- The body of a 150 mm drive wheel for an indoor robot that crosses 12.7 mm door sills.
- Datum: the hub's flange face, distances outward along the axle.
- Hub: 38 mm flange, 16 mm pilot standing 3 mm out, four M4 threads on a 29 mm circle; button heads 7.6 mm across go on the outside.
- Tyre: soft, moulded on afterwards; 150 mm outside, 7 mm thick, 35 wide, its middle at +2. It wraps 2 mm round each edge of this piece.
- Inboard, a motor bracket stands at −19, with screw heads to −17.
- Load: 90 N radially, and 3 N m of torque either way.
- Dry floors, room temperature.
- 4,000 a year, two for each robot.

With 4,000 a year and a tyre to be moulded on, the core is itself a moulding. Glass-filled nylon is stiff, and it stands the heat and pressure of the second shot better than a soft plastic would.

The tyre fixes the rim: 136 mm outside and 31 mm wide, which leaves 2 mm at each edge for the wrap. The rim is 3 mm thick, and so is the web, which keeps cooling even. The web is bored 16.2 mm for the hub's pilot and has four 4.5 mm holes.

The web lies close to the tyre's middle, so the radial load hardly bends it. Eight ribs, 10 mm high and about 2 mm thick, run from the rim to a ring round the screws and stiffen the web against side loads. The ring starts 20.5 mm from the axis, which clears the screw heads by 2.2 mm. All ribs are on the outer side, and the faces taper away from a parting through the web.

The model, in FreeCAD:

```python
"""Wheel core."""

from math import sqrt
import FreeCAD as App
import Part
from FreeCAD import Vector

SIDES = (-1, 1)
CLEAR = {3: 3.4, 4: 4.5, 5: 5.5}  # clearance holes
WHEEL_D, WHEEL_WIDE, TRACK = 150, 35, 330
TREAD, RIM, WEB, SPOKES = 7, 3, 3, 8
MOTOR_X = 141
SHAFT_LONG = 22
HUB_X = MOTOR_X + SHAFT_LONG  # the wheel's web lies on the hub here
HUB_PILOT = 16
HUB_PCD = 29


def grid(pitch, x=0, y=0):
    """The four corners of a hole pattern."""
    return [(x + a * pitch[0] / 2, y + b * pitch[1] / 2) for a in SIDES for b in SIDES]


TYRE_MIDDLE = TRACK / 2 - HUB_X
RIM_R, RIM_HALF = WHEEL_D / 2 - TREAD, WHEEL_WIDE / 2 - 2
WHEEL_SCREWS = grid((HUB_PCD / sqrt(2), HUB_PCD / sqrt(2)))

low, high, inner = TYRE_MIDDLE - RIM_HALF, TYRE_MIDDLE + RIM_HALF, RIM_R - RIM
ring, rib = HUB_PCD / 2 + 6, 10

profile = [(HUB_PILOT / 2 + 0.6, 0), (inner - 0.3, 0), (inner, low), (RIM_R - 0.3, low), (RIM_R, WEB / 2), (RIM_R - 0.3, high), (inner, high), (inner - 0.3, WEB),
           (ring + 2.4, WEB), (ring + 2.2, WEB + rib), (ring + 0.2, WEB + rib), (ring, WEB), (HUB_PILOT / 2 + 0.1, WEB), (HUB_PILOT / 2 + 0.1, 0.5)]
wire = Part.makePolygon([Vector(x, 0, z) for x, z in profile + profile[:1]])
core = Part.Face(wire).revolve(Vector(0, 0, 0), Vector(0, 0, 1), 360)

section = [(-1.1, WEB - 1), (1.1, WEB - 1), (0.9, WEB + rib), (-0.9, WEB + rib)]
wire = Part.makePolygon([Vector(ring + 1, y, z) for y, z in section + section[:1]])
spoke = Part.Face(wire).extrude(Vector(inner - ring, 0, 0))
spokes = [spoke.rotated(Vector(0, 0, 0), Vector(0, 0, 1), 360 * k / SPOKES) for k in range(SPOKES)]
core = core.multiFuse(spokes).removeSplitter()

for x, y in WHEEL_SCREWS:
    core = core.cut(Part.makeCylinder(CLEAR[4] / 2, WEB + 2, Vector(x, y, -1)))

result = core
Part.show(result)
```
